We need an anchor for the cord that holds a drone's hatch lid open. It sits on top of the lid's aluminium stiffening ring, which runs from radius 132 to 147.6 mm; the top face is flat only out to radius 145.

Two M2.5 countersunk screws come up through the ring at radius 139.8, 10 mm apart. The cord is 1.5 mm polyester and must be tied at radius 124, because it has to hang inside the hull's rain lip. With the lid shut, that lip ends at radius 131, 0.6 mm below the ring's top face, so nothing may hang lower there. Allow for a 50 N pull on the cord when someone leans on the open lid. The cord must not chafe. 300 a year.

The cord's point lies 8 mm inside the ring, so the part is a short flat cantilever. A plate of 2 mm 6061 lies on the ring and passes over the rain lip without a bend. It is cut by laser, and a jig then takes the holes.

Where it leaves the ring it is 16 mm wide. 50 N x 8 mm over a modulus of 16 x 2² / 6 = 10.7 mm³ gives 37 MPa, far below yield. From there it narrows to a rounded nose round the eye. The root ends at radius 142.8, on the flat of the ring.

The screws come from below, so the threads are in the plate itself: 2 mm is a little over four turns of M2.5, and no nuts are needed. The eye is 3 mm, countersunk on one side, and tumbling rounds its other edge for the cord.

The model, in CadQuery:

```python
"""Lanyard lug."""

import cadquery as cq

LEAD_IN = 0.5
RING_BORE_R = 132
LUG_EYE_R = 124
LUG_SCREW_R = 139.8
LUG_SCREW_Y = 5
LUG_EYE = 3
LUG_T = 2
LUG_EDGE = 3
LUG_SCREWS = [(LUG_SCREW_R, -LUG_SCREW_Y), (LUG_SCREW_R, LUG_SCREW_Y)]


def lug_outline():
    """x is the radius from the ring's axis."""
    root, half = LUG_SCREW_R + LUG_EDGE, LUG_SCREW_Y + LUG_EDGE
    tip = LUG_EYE_R - LUG_EYE - 1
    return (
        cq.Sketch()
        .polygon([
            (tip, -LUG_EYE),
            (RING_BORE_R, -half),
            (root, -half),
            (root, half),
            (RING_BORE_R, half),
            (tip, LUG_EYE),
            (tip, -LUG_EYE),
        ])
        .vertices()
        .fillet(LUG_EDGE)
        .reset()
    )


lug = (
    cq.Workplane("XY")
    .placeSketch(lug_outline())
    .extrude(LUG_T)
    .faces(">Z")
    .workplane(origin=(0, 0, 0))
    .pushPoints(LUG_SCREWS)
    .hole(2.5)
    .faces("<Z")
    .workplane(origin=(LUG_EYE_R, 0, 0))
    .cskHole(LUG_EYE, LUG_EYE + 2 * LEAD_IN, 90)
)

result = lug
```
